A gear shaping machine has its hydraulic oil in a tank that stands on the floor behind it. We need the tank's floor and its two ends; two flat side plates close it.

- Contents: 55 litres of mineral oil, with air above. It must never weep.
- The lid is 589 mm from front to rear and 575 mm wide. It sits between the ends and the side plates, with its top 230 mm above the floor.
- Level gauge: in the middle of the rear end, on two M10 bolts, one above the other at 28.5 and 155.5 mm above the floor.
- Drain: a socket of 30 mm outside diameter on the rear end, 24 mm above the floor and 220 mm to the right of the middle, seen from behind. It needs a 19 mm passage.
- Baffle: an upright sheet 190 mm high, 25 mm to the left of the middle, seen from behind. It runs from 120 mm behind the front end to 8 mm short of the rear end's outer face, and its 30 mm foot is welded to the tank's floor.
- Built 30 times a year.

Every seam is a possible leak, so floor and ends are one sheet of 2.5 mm DC01, laser cut and bent up twice. Separate plates would add two seams of 575 mm, just where the oil stands deepest. The side plates, the baffle and the drain's socket remain to be welded on, and the tank is powder coated afterwards.

The trough is 595 mm long outside, 575 mm wide and 230 mm high, which leaves the lid 0.5 mm at each end. Inside, 590 x 575 mm gives 0.34 litres per mm, so 55 litres stand 162 mm deep with 63 mm of air above. The sheet lies on the floor and need not carry the oil's weight.

The gauge's holes are 10.5 mm. A full tank stands 9 mm above the upper one, so the gauge only reads once the level has fallen. Its window ends 13 mm below the upper bolt, 22 mm too low to show a full tank. No cure lies within the brief: it fixes the bolts' heights, and its contents and lid fix the oil's. So the lead engineer must choose before the tank is made. At the brief's heights, where the model has the holes, the last 7.5 litres of a filling stay out of sight. With gauge and holes 30 mm higher, at 58.5 and 185.5 mm above the floor, the window would end 8 mm above the oil of a full tank, and the least that it shows would rise from 13 to 23 litres. The higher place is the better one, as it shows when to stop filling.

The drain's socket ends 9 mm above the floor, clear of the bend's 5 mm outer radius. About 4 litres stay below the hole and must be wiped out.

The model, in build123d:

```python
"""Oil tank: its floor and both ends.

The origin is the machine's front right corner, on the floor; x points to the right, seen from the front, and y to the rear.
The middle of the tank's rear end lies at x = -1300, y = 2000.
"""

from build123d import *

ADD = Mode.ADD
CUT = Mode.SUBTRACT
TURNS = {"+x": (0, 90, 0), "-x": (0, -90, 0), "+y": (-90, 0, 0), "-y": (90, 0, 0), "+z": (0, 0, 0), "-z": (180, 0, 0)}
BOTH = (-1, 1)


def at(x, y, z, way="+z", spin=0):
    """A place whose z axis points the given way."""
    return Pos(x, y, z) * Rot(*TURNS[way]) * Rot(0, 0, spin)


def inset(span, by):
    return (span[0] + by, span[1] - by)


def middle(span):
    return (span[0] + span[1]) / 2


SHEET = 2.5  # the sheet's thickness
MACHINE = Location()
TANK_H = 230
COOLANT_X = (-780, -245)
COOLANT_Y = (110, 1840)
OIL_X, OIL_Y = (-1590, -1010), (1405, 2000)
GAUGE_AT = at(middle(OIL_X), OIL_Y[1], 92, "+y")
TANK_SOCKETS_AT = [at(x, 1700, TANK_H) for x in (-1110, -1055)] + [at(xs[0] + 70, ys[1], 24, "+y") for xs, ys in ((OIL_X, OIL_Y), (COOLANT_X, COOLANT_Y))]
OIL_GAUGE_C = 127  # bolts apart
OIL_GAUGE_BOLT = 10  # bolt thread
GAUGE_NUTS_AT = [GAUGE_AT * at(0, s * OIL_GAUGE_C / 2, -SHEET, "-z") for s in BOTH]


def point(axis, u, v, w):
    """w along the axis; u and v are the other two coordinates, in the order x, y, z."""
    return Vector({"x": (w, u, v), "y": (u, w, v), "z": (u, v, w)}[axis])


def rod(d, span, mode=ADD, axis="z", centre=(0, 0)):
    """A cylinder along an axis of each active place."""
    add(Solid.make_cylinder(d / 2, abs(span[1] - span[0]), Plane(point(axis, *centre, min(span)), z_dir=point(axis, 0, 0, 1))), mode=mode)


def folded(axis, line, span, t=SHEET):
    """Sheet bent to an inside radius of one thickness. The line is one of its faces; the metal lies to the left."""
    spots = [Vector(*p) for p in line]
    lefts = [Vector(0, 0, 1).cross((b - a).normalized()) for a, b in zip(spots, spots[1:])]
    runs = [(spots[k], spots[k] + lefts[k] * t) for k in (0, -1)]
    for off in (0, t):
        last = spots[0] + lefts[0] * off
        for corner, a, b in zip(spots[1:], lefts, lefts[1:]):
            reach = 2 * t if a.cross(b).Z > 0 else -t  # from the line to the bend's centre
            centre = corner + (a + b) * (reach / (1 + a.dot(b)))
            bend = [centre + way * (off - reach) for way in (a, (a + b).normalized(), b)]
            runs += [(last, bend[0]), bend]
            last = bend[-1]
        runs.append((last, spots[-1] + lefts[-1] * off))
    edges = [(Edge.make_line if len(run) == 2 else Edge.make_three_point_arc)(*[point(axis, p.X, p.Y, span[0]) for p in run]) for run in runs]
    extrude(Face(Wire(edges)), span[1] - span[0], point(axis, 0, 0, 1))


def drill(origin, places, d, span):
    with Locations(*[origin.inverse() * place for place in places]):
        rod(d, span, CUT)


xs = OIL_X
ys = OIL_Y

with BuildPart() as vessel:
    folded("x", [(ys[0], TANK_H), (ys[0], 0), (ys[1], 0), (ys[1], TANK_H)], inset(xs, SHEET))
    drill(MACHINE, GAUGE_NUTS_AT, OIL_GAUGE_BOLT + 0.5, (-SHEET, 0))
    drill(MACHINE, TANK_SOCKETS_AT[2:], 19, (-SHEET, 0))

result = vessel.part
```
